A thumb latch locks a drone's folding arm in its spread position; 900 a year. Datum: pivot axis on the pocket's floor, x outward along the arm, y to the left; mm.
- Pivot: journal 4.95 diameter, 2.1 high, under a head 6.5 diameter and 0.8 thick.
- Pocket: roof at z = 3, room from y = -6.3 to 16.2. Behind x = -8 its walls, at y = 2 and -6.3, stop the latch shut and 20° open. The floor is open behind x = -4.3.
- Arm lug: x = 7.3 to 14, 5 wide, top at z = 2.5. Its outer face is an arc about the pivot.
- At a hard landing the lug pushes outward with 1,030 N.
- Spring: 4.8 diameter, axis at x = -10, z = -1.2; pushes towards +y with 16.5 N.
- The drone's skin is at x = 22.4; the thumb works outside it.

A hook reaches round the lug and bears on its arc-shaped face. The push then points at the pivot and cannot turn the latch open.

At 1,030 N I estimate nearly 500 MPa at the corner of the hook's notch. 6061 would yield there; 7075-T6, which yields at about 500 MPa, is at its limit, so a harder landing may leave a set. For this reason the back of the hook is deep, the throat is arched, and the latch nearly fills the pocket's height at 2.8 mm.

The head sinks into a counterbore, which leaves 0.15 mm of end play. Opening by 20° swings the hook's tip clear of the lug.

The spring sits mostly below the floor, so the 4 mm wide tail carries a finger reaching 4 mm down in front of it. The thumb tab ends at x = 29, 6.6 mm outside the skin, where about 6 N starts to open it.

It is milled from flat bar with the finger up, then faced to thickness.

The model, in FreeCAD:

```python
"""Latch."""

import math

import FreeCAD as App
import Part
from FreeCAD import Vector

LATCH_REACH = 14
LATCH_T = 2.8
LATCH_TAIL, LATCH_TAIL_W, FINGER_L, FINGER_DROP = 13, 4, 5.5, 4
JOURNAL_D = 5
PIN_HEAD_D = 6.5
PIN_HEAD_T = 0.8


def outline(*corners):
    """A polygon through (x, y) or (x, y, radius)."""
    points = [Vector(c[0], c[1], 0) for c in corners]
    bends = []
    for i, corner in enumerate(corners):
        point = points[i]
        if len(corner) == 2:
            bends.append((point,))
            continue
        radius = corner[2]
        back = (points[i - 1] - point).normalize()
        ahead = (points[(i + 1) % len(points)] - point).normalize()
        half = back.getAngle(ahead) / 2
        reach = radius / math.tan(half)
        middle = (back + ahead).normalize() * (radius / math.sin(half) - radius)
        bends.append((point + back * reach, point + middle, point + ahead * reach))

    edges = []
    for i, bend in enumerate(bends):
        if len(bend) == 3:
            edges.append(Part.Arc(*bend).toShape())
        following = bends[(i + 1) % len(bends)]
        edges.append(Part.LineSegment(bend[-1], following[0]).toShape())
    return Part.Face(Part.Wire(edges))


def latch_outline():
    """A hook with a deep back and an arched throat, which holds the arm up at touchdown."""
    tail, hook = LATCH_TAIL_W / 2, LATCH_REACH + 0.02
    return outline(
        (-LATCH_TAIL, -tail), (-5.5, -tail, 1.6), (-3, -4.6, 3), (5, -4.6, 3), (5, 4, 5), (12, 4, 4), (hook, 2.9, 1.6),
        (hook, -1.5), (15.5, -1.5), (22.5, 3.4, 3), (29, 3.4, 1.5), (29, 6.4, 1.5), (6, 14.6, 6), (-5.5, tail, 1.6), (-LATCH_TAIL, tail),
    )


def latch_finger():
    corner = Vector(-LATCH_TAIL, -LATCH_TAIL_W / 2, -FINGER_DROP)
    return Part.makeBox(FINGER_L, LATCH_TAIL_W, FINGER_DROP, corner)


LATCH_SINK_D, LATCH_SINK = PIN_HEAD_D + 0.3, PIN_HEAD_T + 0.05

plan, finger = latch_outline(), latch_finger()
latch = plan.extrude(Vector(0, 0, LATCH_T)).fuse(finger).removeSplitter()
hole = Part.makeCylinder(JOURNAL_D / 2, LATCH_T + 2, Vector(0, 0, -1))
sink = Part.makeCylinder(LATCH_SINK_D / 2, LATCH_SINK + 1, Vector(0, 0, LATCH_T - LATCH_SINK))
latch = latch.cut(hole).cut(sink)

result = latch
Part.show(result)
```
